Could you do the bottom rung of our ladder? It spans two collars whose faces are 312 mm apart. From each face a spigot of 36.9 x 22.9 mm reaches 49.5 mm into the rung. Each spigot takes a 3.5 mm tapping screw from below, 45.5 mm from the rung's end and 13 mm off the centre line toward the climber.

A person of 150 kg stands on it in wet or muddy boots: 1,500 N in the middle, and no yield at 2,250 N. The same section, cut to other lengths, will serve rungs that stack 30 mm apart with 2.9 mm screw heads between them, so keep its full height under 27 mm. Depth front to back is at most 45 mm. We build 60,000 of this length a year.

A constant hollow section that is also needed in other lengths calls for an extrusion, sawn to 312 mm.

The chamber is 37.2 x 23.2 mm, so the spigots fill it with 0.15 mm a side. With 1.4 mm walls the outside is 40 x 26 mm. Treated as a beam resting at its ends, it sees 1,500 × 312 / 4 = 117 Nm. Over 1,530 mm³ that is 76 MPa, and 115 MPa at 2,250 N. In 6061-T6, which yields at about 240 MPa, there is a good reserve.

Seven ribs along the top, 0.6 mm high, give wet boots some hold and cost nothing in the die. They bring the height to 26.6 mm, which leaves 0.5 mm over the screw heads in a stack.

Two 3.8 mm holes in the underside pass the screws. Powder coat protects the surface.

The model, in FreeCAD:

```python
"""Fixed rung."""

import FreeCAD as App
import Part
from FreeCAD import Vector

STILE_X = 201.5
BASE_D = 69
RUNG_D, RUNG_H, RUNG_WALL, RUNG_R = 40, 26, 1.4, 1.8
TREADS, TREAD_PITCH, TREAD_W, TREAD_H = 7, 5, 2.4, 0.6
SCREW_X, SCREW_Y = 52, 13  # one screw a spigot, on the climbing side; x from a point SHOULDER off the stile's tube, 6.5 outside this rung's end
SCREW_HOLE_D = 3.8
SHOULDER = 4.5
FIXED_SHOULDER = 11

end = STILE_X - BASE_D / 2 - FIXED_SHOULDER  # half the rung's length
screw_x = STILE_X - BASE_D / 2 - SHOULDER - SCREW_X


def rounded_bar(width, height, radius):
    """A bar along X, centred on the origin, with its long edges rounded."""
    bar = Part.makeBox(2 * end, width, height, Vector(-end, -width / 2, -height / 2))
    return bar.makeFillet(radius, [e for e in bar.Edges if e.BoundBox.XLength > end])


def tread(y):
    """A ridge along the rung's top, with 45 degree flanks."""
    z = RUNG_H / 2
    profile = Part.makePolygon([
        Vector(-end, y - TREAD_W / 2, z),
        Vector(-end, y + TREAD_W / 2, z),
        Vector(-end, y + TREAD_W / 2 - TREAD_H, z + TREAD_H),
        Vector(-end, y - TREAD_W / 2 + TREAD_H, z + TREAD_H),
        Vector(-end, y - TREAD_W / 2, z),
    ])
    return Part.Face(profile).extrude(Vector(2 * end, 0, 0))


bore = rounded_bar(RUNG_D - 2 * RUNG_WALL, RUNG_H - 2 * RUNG_WALL, RUNG_R - RUNG_WALL)

treads = [tread((i - (TREADS - 1) / 2) * TREAD_PITCH) for i in range(TREADS)]

screw_holes = [
    Part.makeCylinder(SCREW_HOLE_D / 2, 4 * RUNG_WALL, Vector(x, -SCREW_Y, -RUNG_H / 2 - 2 * RUNG_WALL))
    for x in (-screw_x, screw_x)
]

result = (
    rounded_bar(RUNG_D, RUNG_H, RUNG_R)
    .cut(bore)
    .multiFuse(treads)
    .cut(screw_holes)
    .removeSplitter()
)
Part.show(result)
```
